Under a camera housing hangs a small wiper motor that sweeps the window. Design what joins the two.

Datum is the wiper's shaft, which runs parallel to the housing. The housing is a stainless tube 120 mm in diameter, its centre 84 mm above the shaft. The motor has a 20 mm neck round the shaft and two M4 threads beside it, 16 mm left and right, in a flat shoulder 42 mm across. It comes with its arm fitted, so it has to go in from below, and it must come out the same way for repair. It weighs 0.5 kg, mostly within 105 mm behind the shoulder. Allow 3 g and 2 Nm from the blade. The tube is sealed and may not be drilled. Inside its front end is the thread for the window's cap, which begins 4 mm ahead of the motor's shoulder, where the wall is 3 mm. It is hosed down often. We make 60 a year.

The motor arrives with its arm on, so a closed hole will not do. The bracket is a flat plate with a 20.3 mm slot, open at the bottom, through which the neck slides up. Two 4.5 mm holes beside it take the M4 screws.

The top is cut to a 120.1 mm arc that lies against the tube along a width of about 46 mm. It is welded there, because screws would pierce the housing, and is 304 to match. The plate's front edge lies over the start of the cap's thread, and the weld's heat can pull that out of round, so the thread must be cut after welding. Between slot and arc 13.8 mm remain.

At 3 g the motor pulls with 15 N about 53 mm behind the plate, or 0.8 Nm. Beside the slot, less the screw holes, two strips of 9.3 mm carry it. At 5 mm thick they see 10 MPa. The blade's 2 Nm turns in the plate's own plane: it puts 63 N on each screw and adds about 2 MPa. 304 yields at about 200 MPa. The outline has no bends and is simply laser-cut, then polished after welding.

CAD program (CadQuery, mm):

```python
"""Wiper bracket."""

import math
import cadquery as cq

SIDES = (-1, 1)
HOUSINGS = {"Camera": (120, 97, -165, 78), "Lamp": (104, 118, -75, 70)}  # diameter, front, rear, window
WIPER_DROP = 84
CLEAR = {3: 3.4, 4: 4.5, 5: 5.5, 6: 6.6, 8: 9, 10: 11, 12: 13.5}


def polar(length, angle, start=(0, 0)):
    return (start[0] + length * math.cos(math.radians(angle)), start[1] + length * math.sin(math.radians(angle)))


WIPER_SCREWS = [(0, s * 16) for s in SIDES]


def make_wiper_bracket():
    """Round the wiper's shaft; x points up to the housing."""
    leave = math.degrees(math.acos((24 - 23) / 26))
    return (
        cq.Workplane("XY")
        .moveTo(*polar(24, -leave))
        .lineTo(*polar(23, -leave, (26, 0)))
        .threePointArc((26 + 23, 0), polar(23, leave, (26, 0)))
        .lineTo(*polar(24, leave))
        .threePointArc((-24, 0), polar(24, -leave))
        .close()
        .extrude(5)
        .faces(">Z")
        .workplane(origin=(0, 0, 0))
        .pushPoints([(WIPER_DROP, 0)])
        .hole(HOUSINGS["Camera"][0] + 0.1)
        .pushPoints([(0, 0)])
        .hole(20.3)
        .moveTo(-15, 0)
        .rect(30, 20.3)
        .cutThruAll()
        .pushPoints(WIPER_SCREWS)
        .hole(CLEAR[4])
    )


result = make_wiper_bracket()
```
